A small indoor toy quadcopter needs a cover for its electronics that also carries its printed livery. Dimensions are in mm from the aircraft's centre; z = 0 is the top of the side posts, and the nose points to −y.

- Posts at (±18, 0) take 1.4 screws with 4.5 washers. Soft rings around them, 5 across, stand 0.4 proud until clamped.
- Four air inlets, 37 across, centre on (±23.25, ±23.25), with lips at z = −0.8. Keep the space above them open.
- Ledges at (±4.5, −21.9), top z = −0.9, can support a pressed nose.
- Clear connector tails near (±12.3, ±4.2) to z = −0.6, and screw heads at (0, ±18) to z = 1.0.
- Clear a 4 × 5 pad at (0, −8.5) to z = 3.0, and an aerial along the middle, y = −12 to 17, to z = 2.3.
- Stay below z = 12 and 1 g.
- It sees dry rooms, finger pressure and light crashes.
- 200,000 are needed a year.

One gram over this area calls for thin sheet. I use 0.3 mm PET, vacuum formed over a raised tool, then trimmed and pierced.

The flat wings clamp the soft rings and rest on the posts, which leaves 0.6 mm above the connector tails. A raised spine clears the pad, aerial and screw heads. It peaks at z = 8.7, and its curve stiffens the sheet lengthwise.

Four scallops of 18.7 mm radius at the lower edge stay 0.2 mm outside the inlets. The skirt ends at z = −0.7, just above the lips and 0.2 mm above the nose ledges, so a pressed nose soon finds support. The skirt leans 5° to leave the tool, and a 0.7 mm radius joins it to the deck.

The screw holes are 1.8 mm, which gives the 1.4 mm screws 0.2 mm all round for piercing error. The 4.5 mm washers cover them.

CAD program (FreeCAD, mm):

```python
"""Canopy. Here z = 0 is the floor on which the aircraft stands, 22.3 below the tops of the side posts."""

import FreeCAD as App
import Part
from FreeCAD import Vector
from math import atan, copysign, cos, radians, sin, sqrt, tan

WIDTH, HEIGHT = 83.5, 31
LIP_R = 18.5
LIP_Z = 21.5
OFFSET = WIDTH / 2 - LIP_R  # of each rotor from both centre lines
POST_AT = 18
SEAT_Z = 19.5
BOARD_T = 0.8
GROMMET_LIP = 1
BOARD_Z = SEAT_Z + GROMMET_LIP
POST_Z = BOARD_Z + BOARD_T + GROMMET_LIP
SHEET, CANOPY_HOLE = 0.3, 1.8
DECK_Z, SKIRT_Z = POST_Z + SHEET, LIP_Z + 0.1
SKIRT_DRAFT, DECK_EDGE, TRIM = 5, 0.7, 1.5
SCALLOP_R, NOSE_Y, NOSE_CORNER, TAIL_Y, TAIL_CORNER = 18.7, -25.1, 4.4, 30.4, 2.1
TIP_X, TIP_SWEEP, TIP_CORNER = 23.2, 15, 1.1
SPINE = [
    (-24.3, 22.5, 0.8, 1.1, 0.5, 1.3),
    (-23.5, 23.6, 1.4, 2.2, 0.55, 2.6),
    (-22, 24.7, 2.1, 3.2, 0.6, 3.7),
    (-19.5, 25.9, 3.0, 3.9, 0.65, 4.4),
    (-16.5, 27.2, 4.0, 4.3, 0.55, 5.3),
    (-13, 28.6, 4.9, 4.5, 0.35, 7.1),
    (-9, 29.8, 5.5, 4.4, 0.12, 9.6),
    (-5, 30.7, 5.7, 4.2, 0.05, 11),
    (-1, HEIGHT, 5.7, 4.2, 0.04, 11.4),
    (3, 30.6, 5.6, 4.2, 0.05, 11.1),
    (7.5, 29.5, 5.4, 4.2, 0.1, 10),
    (12, 28.0, 4.8, 4.2, 0.28, 7.7),
    (16, 26.7, 4.1, 4.0, 0.5, 5.5),
    (20, 25.7, 3.6, 3.8, 0.7, 4.4),
    (24, 25.1, 3.5, 3.8, 0.8, 4.2),
    (26.8, 24.7, 3.6, 3.9, 0.8, 4.5),
    (28.5, 24.3, 3.5, 3.9, 0.8, 4.5),
    (29.4, 23.5, 3.1, 3.5, 0.7, 4.0),
    (29.8, 22.5, 2.7, 3.0, 0.6, 3.3),
]
SIDE_POSTS = [(-POST_AT, 0), (POST_AT, 0)]


def lean(height, angle):
    return height * tan(radians(angle))


def canopy_corner(normal, reach, radius, scallop, inset):
    """Three points of the round from a straight side, `reach` out along its normal, to a scallop."""
    along = Vector(-normal.y, normal.x, 0)
    out = reach - radius
    at = scallop.dot(along)
    at -= copysign(sqrt((SCALLOP_R + radius) ** 2 - (scallop.dot(normal) - out) ** 2), at)
    centre = normal * out + along * at
    toward = (scallop - centre).normalize()
    middle = (normal + toward).normalize()
    return [centre + d * (radius - inset) for d in (normal, middle, toward)]


def canopy_plan(inset, z):
    """The canopy's outline: a round nose, swept wing tips and a square tail between four scallops."""
    sweep = radians(TIP_SWEEP)
    nose = (Vector(0, -1, 0), -NOSE_Y, NOSE_CORNER)
    tip = (Vector(cos(sweep), sin(sweep), 0), TIP_X * cos(sweep), TIP_CORNER)
    tail = (Vector(0, 1, 0), TAIL_Y, TAIL_CORNER)
    half = []
    for first, last, y in ((nose, tip, -OFFSET), (tip, tail, OFFSET)):
        scallop = Vector(OFFSET, y, 0)
        start = canopy_corner(*first, scallop, inset)
        end = canopy_corner(*last, scallop, inset)[::-1]
        middle = (start[2] - scallop + end[0] - scallop).normalize()
        half += [start, [start[2], scallop + middle * (SCALLOP_R + inset), end[0]], end]
    arcs = half + [[Vector(-p.x, p.y, 0) for p in arc[::-1]] for arc in half[::-1]]
    arcs = [[p + Vector(0, 0, z) for p in arc] for arc in arcs]
    edges = []
    for k, arc in enumerate(arcs):
        edges.append(Part.Arc(*arc).toShape())
        if k % 3 == 2:  # a straight side follows each scallop and its two corners
            edges.append(Part.LineSegment(arc[2], arcs[(k + 1) % len(arcs)][0]).toShape())
    return Part.Wire(edges)


def spine_section(k, inset):
    """Place along y and points across the spine at its row k, `inset` under the skin."""
    y, top, crown, knee, share, foot = SPINE[k]
    before, after = SPINE[max(k - 1, 0)], SPINE[min(k + 1, len(SPINE) - 1)]
    slope = atan((after[1] - before[1]) / (after[0] - before[0]))
    low = DECK_Z - 0.4
    curve = Part.BezierCurve()
    curve.setPoles([
        Vector(0, 0, top),
        Vector(crown, 0, top),
        Vector(knee, 0, low + share * (top - low) + 0.2),
        Vector(foot, 0, low),
    ])
    flank = curve.toShape()
    half = []
    for t in (0.12, 0.25, 0.4, 0.55, 0.7, 0.85, 1):
        u = flank.getParameterByLength(t * flank.Length)
        at, along = flank.valueAt(u), flank.tangentAt(u)
        half.append((at.x + inset * along.z * max(cos(slope), 0.7), at.z - inset * along.x * cos(slope)))
    return y + inset * sin(slope), [*[(-x, z) for x, z in half[::-1]], (0, top - inset * cos(slope)), *half]


def canopy_body(inset, bottom):
    """The solid under the canopy's skin (inset 0) or under its inner face, down to the height `bottom`."""
    top = DECK_Z - inset
    base = SKIRT_Z + 0.1 - inset
    wires = []
    for k in range(len(SPINE)):
        y, section = spine_section(k, inset)
        points = [Vector(x, y, z) for x, z in section]
        spline = Part.BSplineCurve()
        spline.interpolate(points)
        foot = Part.makePolygon([
            points[-1],
            Vector(points[-1].x, y, base),
            Vector(points[0].x, y, base),
            points[0],
        ])
        wires.append(Part.Wire([spline.toShape(), *foot.Edges]))
    spine = Part.makeLoft(wires, True, False, False, 8)

    plans = [canopy_plan(inset + lean(z - SKIRT_Z, SKIRT_DRAFT), z) for z in (bottom, top)]
    body = Part.makeLoft(plans, True, True)
    rim = [e for e in body.Edges if e.CenterOfMass.z > top - 0.01]
    body = body.makeFillet(DECK_EDGE - inset, rim)
    return body.fuse(spine)


skin, room = canopy_body(0, SKIRT_Z), canopy_body(SHEET, SKIRT_Z - TRIM)
canopy = skin.cut(room)
for x, y in SIDE_POSTS:
    canopy = canopy.cut(Part.makeCylinder(CANOPY_HOLE / 2, 4 * SHEET, Vector(x, y, DECK_Z - 2 * SHEET)))

result = canopy
Part.show(result)
```
